Join a small gear motor to the feed screw that draws a measuring head along. The motor gives up to 30 N·mm and turns the screw at 120 rpm, both ways.

Distances run along the common axis from the frame wall that carries the motor. The motor's shaft is 2.98 mm in diameter, with a flat 0.5 deep that can be turned to the rear, and ends at 6. The feed screw begins at 9.5 with a plain 2.98 end that runs to 15.2. Its far end turns in a bush that takes all the thrust. The near end has no bearing, so your part must carry it in line with the motor.

Motor screw heads stand out to 1.6, and the carriage comes as close as 16. Stay within 6 mm of the axis. Keys reach in only from the rear, and service must be able to release both shafts. We need 2,000 a year, for use indoors in a closed case.

Since the screw's near end has no bearing, a flexible coupling would let it sag. This one is a rigid sleeve with one 3 mm bore right through, made from one end, so both shafts lie in line with 0.02 mm clearance.

It is turned from free-cutting brass, which bores and taps cleanly at this size. The length of 13 mm fits between screw heads and carriage, and takes in 4 mm of the motor's shaft and 5.5 of the feed screw.

Each shaft is held by an M2 set screw, 2 and 10.5 mm from the motor end, near the middle of the length it grips. One bears on the motor's flat, the other on the plain end. The full 30 N·mm is 20 N at the shaft's surface (30 / 1.5). Both holes face the same way, so one key from the rear reaches them.

An outside diameter of 8 leaves a 2.5 mm wall, six turns of M2 thread.

CAD program (build123d, mm):

```python
"""Coupling. Z runs from its motor end, which sits 2 mm from the frame wall, toward the feed screw; +Y is the rear."""

from build123d import *

BREAK = 0.3
SHAFT_D = 3
COUPLING_D = 8
COUPLING_L = 13
SET_SCREWS = (2, 10.5)
UP = (Align.CENTER, Align.CENTER, Align.MIN)

with BuildPart() as coupling:
    Cylinder(COUPLING_D / 2, COUPLING_L, align=UP)
    chamfer(coupling.edges().filter_by(GeomType.CIRCLE).sort_by(Axis.Z)[-1], BREAK)
    Hole(SHAFT_D / 2)
    with Locations(*[Pos(0, COUPLING_D / 2, z) * Rot(-90, 0, 0) for z in SET_SCREWS]):
        Hole(1, COUPLING_D / 2)

result = coupling.part
```
